Design the housing of a double-acting air cylinder; we need 3,000 a year. A 40 mm piston runs in it on unoiled air, 1.0 MPa at most and 1.5 MPa at proof.

Measured inward from each end face, a cover is held by a DIN 472 41 x 1.75 circlip from 3.8 mm. The cover has a 30° cone from 40.9 mm diameter at 7.4 mm to 39.9 mm at 8.25 mm, an O-ring at 9 to 11 mm, and a 36 mm nose from 12 to 15 mm. The two noses lie 65 mm apart. Air must reach each nose.

The housing bolts down at either end on a 40 mm square: M5 right through with sunk heads, or M6 screwed in. Two R 1/8 fittings, entering up to 7.4 mm, share one side. It also takes 4 mm round switches and round-backed T-slot switches, 6.2 mm wide and 3.2 mm to the shoulder. Stay within 110 x 60 x 65 mm. The shop can hone but not roll bores.

The noses and covers fix the length: 65 + 2 x 15 = 95 mm. A 6063-T6 extrusion brings all eight switch slots with it, so only the ends, ports, bolt holes and bore are machined. The section is 52 mm square, with a strip raised to 58 mm to give the port threads depth.

T-slot floors leave 2.2 mm to the bore, about 14 MPa of hoop stress at proof. Slot lips are only 0.7 mm, which keeps 0.5 mm over the clip groove, where there is no air pressure.

Each port is drilled 10.7 mm deep, stopping 1.3 mm above the bore. A 3 mm hole, 13.5 mm from the end, carries air on to the nose, inboard of the O-ring.

The 5.2 mm bolt holes pass M5 and are tapped M6 at both ends, under 9 x 5.5 mm counterbores. The bore is honed to 40.05 mm, then hard anodised to 40.025 mm for wear. Ports are cut before boring, which removes their burrs.

The part in build123d (millimetres):

```python
"""Body: the bore lies along x, with the origin on its axis midway between the end faces, and the ports on top (+z)."""

from math import radians, tan
from build123d import *

BORE = 40
ROD_D = 16
EDGE = 0.3  # broken edges and small lead-ins
LEAD_IN = 0.5
BODY_L, BODY_W, BODY_H = 95, 52, 58
HALF = BODY_W / 2
HARD_ANODISE = 0.025  # half of it grows into the bore
BARREL_D = BORE + 2 * HARD_ANODISE  # as honed to Ra 0.2; 40 H9 and Ra 0.4 once anodised
CORNER = 2
PROFILE_R = 0.4
RELIEF_W, RELIEF_DEPTH = 30, 0.1  # the middle of each slotted face lies below its corner pads
STRIP_TOP = BODY_H - HALF
STRIP_W, STRIP_BEVEL_H = 16, 3.5
T_SLOT_PITCH = 10
T_SLOT_MOUTH, T_SLOT_W, T_SLOT_H, T_SLOT_R = 5.1, 6.5, 3.3, 2.5  # T-slot (slot 8) for round-backed switches, 6.2 wide and 3.2 to the shoulder
T_SLOT_LIP = 0.7  # thin, so that 0.5 of wall stays over the clip groove's floor, which holds neither air nor load
T_SLOT_DEPTH = T_SLOT_H + T_SLOT_LIP
TAP_LEAD = 2  # pitches that a bottoming tap goes past the full thread
C_SLOT_PITCH, C_SLOT_MOUTH = 24, 3.4
C_SLOT_D, C_SLOT_CENTRE = 4.3, 2.6  # C-slot for 4 mm round switches
MOUNT_PITCH, MOUNT_D = 40, 5.2  # M5 bolts pass through, M6 bolts screw in
MOUNT_THREAD, MOUNT_THREAD_PITCH, MOUNT_THREAD_DEPTH = 6, 1, 17
MOUNT_TAP_DEPTH = MOUNT_THREAD_DEPTH + TAP_LEAD * MOUNT_THREAD_PITCH
MOUNT_CBORE_D, MOUNT_CBORE_DEPTH = 9, 5.5  # takes an ISO 4762 M5 head
MOUNT_HOLES = [(y * MOUNT_PITCH / 2, z * MOUNT_PITCH / 2) for y, z in ((1, 1), (-1, 1), (-1, -1), (1, -1))]
PORT_FROM_END = 12.5
PORT_X = BODY_L / 2 - PORT_FROM_END
PORT_D, PORT_PITCH, PORT_MOUTH = 9.728, 0.907, 11  # ISO 7-1 Rp 1/8 for R 1/8 fittings, parallel in place of the tapered Rc 1/8
PORT_THREAD_DEPTH, PORT_DRILL, PORT_DEPTH = 7.5, 8.6, 10.7  # full thread for the 7.4 that an R 1/8 fitting enters at most
PORT_TAP_DEPTH = PORT_THREAD_DEPTH + TAP_LEAD * PORT_PITCH
AIR_HOLE_D, AIR_HOLE_FROM_END = 3, 13.5  # opens beside the cover's nose, inboard of its O-ring
AIR_HOLE_X = BODY_L / 2 - AIR_HOLE_FROM_END
SEAT_D, SEAT_DEPTH, SEAT_ANGLE = 41, 7.3, 30  # the cone carries the cover and leads the seals in
CLIP_GROOVE_D, CLIP_GROOVE_W, CLIP_LIP = 43.5, 1.95, 3.8  # DIN 472 groove for a 41 bore, toward the wide end of its 1.85 H13


def seat_depth(d):
    """How far below the body's end face the cover's conical seat has the diameter d."""
    return SEAT_DEPTH + (SEAT_D - d) / 2 / tan(radians(SEAT_ANGLE))


def half_section(*points):
    """The sketch for a revolve about its own Z, which an end's plane lays along the bore, from (diameter, z) points."""
    with BuildSketch(Plane.XZ) as sketch:
        Polygon(*[(d / 2, z) for d, z in points], align=None)
    return sketch.sketch


def band(bore, d, start, length):
    """The sketch of a plain ring or groove, for a revolve about its own Z."""
    return half_section((bore, start), (d, start), (d, start + length), (bore, start + length))


def body_outline():
    """The outside of the extruded section, with its port strip and eight switch slots."""
    face = HALF - RELIEF_DEPTH
    with BuildSketch() as slots:  # one slotted face, looking along +x
        with Locations((face - T_SLOT_DEPTH, 0)), GridLocations(0, T_SLOT_PITCH, 1, 2):
            Rectangle(T_SLOT_H, T_SLOT_W, align=(Align.MIN, Align.CENTER))
        fillet(slots.vertices().group_by(Axis.X)[0], T_SLOT_R)
        with Locations((face, 0)), GridLocations(0, T_SLOT_PITCH, 1, 2):
            Rectangle(2 * T_SLOT_LIP, T_SLOT_MOUTH)
        pad = RELIEF_W / 2 + 1 + RELIEF_DEPTH
        Polygon((face, -RELIEF_W / 2), (HALF + 1, -pad), (HALF + 1, pad), (face, RELIEF_W / 2), align=None)
        fillet([v for v in slots.vertices() if abs(v.X - face + T_SLOT_LIP) < 1e-3 or (abs(v.X - face) < 1e-3 and abs(v.Y) < T_SLOT_PITCH)], EDGE)
    foot, shoulder = (C_SLOT_PITCH - C_SLOT_MOUTH) / 2, STRIP_TOP - STRIP_BEVEL_H
    with BuildSketch() as outline:
        Rectangle(BODY_W, BODY_W)
        chamfer(outline.vertices(), CORNER)
        Polygon((-foot, 0), (foot, 0), (foot, shoulder), (STRIP_W / 2, STRIP_TOP), (-STRIP_W / 2, STRIP_TOP), (-foot, shoulder), align=None)
        with Locations((0, HALF - C_SLOT_CENTRE)), GridLocations(C_SLOT_PITCH, 0, 2, 1):
            Circle(C_SLOT_D / 2, mode=Mode.SUBTRACT)
            Rectangle(C_SLOT_MOUTH, C_SLOT_CENTRE, align=(Align.CENTER, Align.MIN), mode=Mode.SUBTRACT)
        fillet([v for v in outline.vertices() if v.Y > HALF - C_SLOT_CENTRE or abs(v.X) > HALF - CORNER - 1e-3], PROFILE_R)
        with PolarLocations(0, 3, start_angle=180, angular_range=270):
            add(slots.sketch, mode=Mode.SUBTRACT)
    return outline.sketch


ends = [Plane.YZ.offset(BODY_L / 2), Plane.ZY.offset(BODY_L / 2)]
with BuildPart() as body:
    with BuildSketch(Plane.YZ):
        add(body_outline())
        Circle(BARREL_D / 2, mode=Mode.SUBTRACT)
    extrude(amount=BODY_L / 2, both=True)
    with Locations(ends[0]), Locations(*MOUNT_HOLES):
        Hole(MOUNT_D / 2)
    for end in ends:
        # Cover seat and clip groove
        seat = half_section((0, 0), (0, -seat_depth(BARREL_D)), (BARREL_D, -seat_depth(BARREL_D)), (SEAT_D, -SEAT_DEPTH), (SEAT_D, -LEAD_IN), (SEAT_D + 2 * LEAD_IN, 0))
        revolve(end * seat, Axis.X, mode=Mode.SUBTRACT)
        revolve(end * band(BORE, CLIP_GROOVE_D, -CLIP_LIP, -CLIP_GROOVE_W), Axis.X, mode=Mode.SUBTRACT)
        # Mounting holes, tapped and counterbored
        with Locations(end), Locations(*MOUNT_HOLES):
            CounterBoreHole(MOUNT_THREAD / 2, MOUNT_CBORE_D / 2, MOUNT_CBORE_DEPTH, MOUNT_TAP_DEPTH)
            CounterSinkHole(MOUNT_CBORE_D / 2, MOUNT_CBORE_D / 2 + EDGE, MOUNT_CBORE_DEPTH, 90)
    # Ports, each with its air hole into the bore
    with Locations((-PORT_X, 0, STRIP_TOP), (PORT_X, 0, STRIP_TOP)):
        CounterSinkHole(PORT_D / 2, PORT_MOUTH / 2, PORT_TAP_DEPTH, 90)
        Hole(PORT_DRILL / 2, PORT_DEPTH)
    with Locations((-AIR_HOLE_X, 0, STRIP_TOP), (AIR_HOLE_X, 0, STRIP_TOP)):
        Hole(AIR_HOLE_D / 2, STRIP_TOP - ROD_D / 2)

result = body.part
```
